This part carries a small pneumatic traverse and hangs it on a column. x counts from the left end block's inner face, z from the traverse axis, which lies 18 mm in front of the part's front face.
- Left end block: two M5 screws at x -9, z ±19; two 4 mm dowels at x -9, z ±50. Right end block: the same heights at x 282.5.
- Stop cylinder's spacer, 26 x 36 mm: M5 at x -47, z -5 and 19.
- Column clamp, behind: M6 threads at x 220 ±32, z -9 ±17. A second clamping place is wanted at x 87.
- Switch rail: M3 at x 12.5 and 262.5, z -72.
- The carriage sweeps x 4 to 266, z ±58, 2 mm in front of the face.
- The stop cylinder pushes 157 N along x, 47 mm in front of the face.

Make 20 a year, for indoor use.

Everything here bolts flat to the front or the back, so it is a plate: 6061, 360 x 140 x 10 mm, milled and anodised. It runs from x -61 to 299 and z -78 to 62, just past the outermost neighbours.

The carriage passes only 2 mm away, so the clamp's screw heads must not stand out. They sit in 6.4 mm counterbores, which leaves 3.6 mm under each head. The second clamping place gets the same four holes.

Ten millimetres also gives the M5 threads two diameters. The stop's push acts 47 + 5 = 52 mm from the middle of the plate's thickness, and bends it by at most 157 x 52 = 8.2 N m. Through the left block's holes 122 mm of width remain, with a section modulus of 2,033 mm³, so the stress is 4.0 MPa. All holes are cut from the front in one go, which keeps both end blocks' dowels true to each other. Rims and hole mouths are broken 0.2 mm.

CAD program (build123d, mm):

```python
"""Back plate.

The solid's origin is the middle of the front face, at the brief's x 119, z -8; y runs toward the back.
The constants for places count from the bench's middle and top: add 348 to their x, and take 295 from their height, for the brief's x and z.
CLAMP_BOLTS, SWITCH_BOLTS and the constants that end in _BOLT_X, _BOLT_Z or _DOWEL_Z are offsets from those places, and stay as they are.
"""

from functools import cache
from build123d import *

UP = (0, 0, 1)
RIGHT = (1, 0, 0)
BACK = (0, 1, 0)
FRONT = (0, -1, 0)
CUT = Mode.SUBTRACT
CLEAR = {2: 2.4, 3: 3.4, 4: 4.5, 5: 5.5, 6: 6.6, 8: 9}
SINK = {2: 4.3, 3: 6.2, 4: 7.8, 5: 9.5, 6: 11}
EDGE_BREAK = 0.2
COLUMN_X = -128
CLAMP_H = 286
CLAMP_BOLTS = [(x, z) for x in (-32, 32) for z in (-17, 17)]
SPARE_CLAMP_X = -261
PLATE_L = 360
PLATE_H = 140
PLATE_T = 10
PLATE_X = -229
PLATE_Z = 287
PLATE_CORNER = 0.5
AXIS_H = 295
SPAN = 275
LEFT_FACE = -348
RIGHT_T = 15
RIGHT_FACE = LEFT_FACE + SPAN
BLOCK_BOLT_Z = 19
LEFT_BOLT_X = -9
BLOCK_DOWEL_D = 4
BLOCK_DOWEL_Z = 50
SWITCH_RAIL_Z = 227
SWITCH_BOLTS = [(-125, -4), (125, -4)]
MID_X = -382
MID_H = 302
HEAD_BOLT_X = -13
HEAD_BOLT_Z = 12


def at(x, y, z, way=UP, nose=None):
    """A place whose z points that way, and whose x toward nose."""
    return Plane((x, y, z), x_dir=nose or (BACK if way[0] else RIGHT), z_dir=way).location


def block(x0, x1, y0, y1, z0, z1, mode=Mode.ADD):
    with Locations(((x0 + x1) / 2, (y0 + y1) / 2, (z0 + z1) / 2)):
        Box(abs(x1 - x0), abs(y1 - y0), abs(z1 - z0), mode=mode)


def rod(d, z0, z1, mode=Mode.ADD):
    with Locations((0, 0, (z0 + z1) / 2)):
        Cylinder(d / 2, abs(z1 - z0), mode=mode)


def drilled(d, depth):
    rod(d, -depth, 0, CUT)


def counterbored(m, depth, sink):
    drilled(CLEAR[m], depth)
    drilled(SINK[m], sink)


LEFT_BOLTS = [(LEFT_FACE + LEFT_BOLT_X, AXIS_H + s * BLOCK_BOLT_Z) for s in (-1, 1)]
RIGHT_BOLTS = [(RIGHT_FACE + RIGHT_T / 2, AXIS_H + s * BLOCK_BOLT_Z) for s in (-1, 1)]
BLOCK_DOWELS = [(x, AXIS_H + s * BLOCK_DOWEL_Z) for x, _ in (LEFT_BOLTS[0], RIGHT_BOLTS[0]) for s in (-1, 1)]
MID_BOLTS = [(MID_X + HEAD_BOLT_X, MID_H + s * HEAD_BOLT_Z) for s in (-1, 1)]
SWITCH_RAIL_X = LEFT_FACE + SPAN / 2


@cache
def make_back_plate():
    def front(points):
        return Locations([at(x - PLATE_X, 0, h - PLATE_Z, FRONT) for x, h in points])

    with BuildPart() as plate:
        block(-PLATE_L / 2, PLATE_L / 2, 0, PLATE_T, -PLATE_H / 2, PLATE_H / 2)
        chamfer(plate.edges().filter_by(Axis.Y), PLATE_CORNER)
        with front([(mid + x, CLAMP_H + z) for mid in (COLUMN_X, SPARE_CLAMP_X) for x, z in CLAMP_BOLTS]):
            counterbored(6, PLATE_T, 6.4)
        with front(LEFT_BOLTS + RIGHT_BOLTS + MID_BOLTS):
            drilled(5, PLATE_T)
        with front(BLOCK_DOWELS):
            drilled(BLOCK_DOWEL_D, PLATE_T)
        with front([(SWITCH_RAIL_X + x, SWITCH_RAIL_Z + z) for x, z in SWITCH_BOLTS]):
            drilled(3, PLATE_T)
        faces = plate.faces().sort_by(Axis.Y)
        chamfer(faces[0].edges() + faces[-1].edges(), EDGE_BREAK)  # rim and hole mouths
    return plate.part


result = make_back_plate()
```
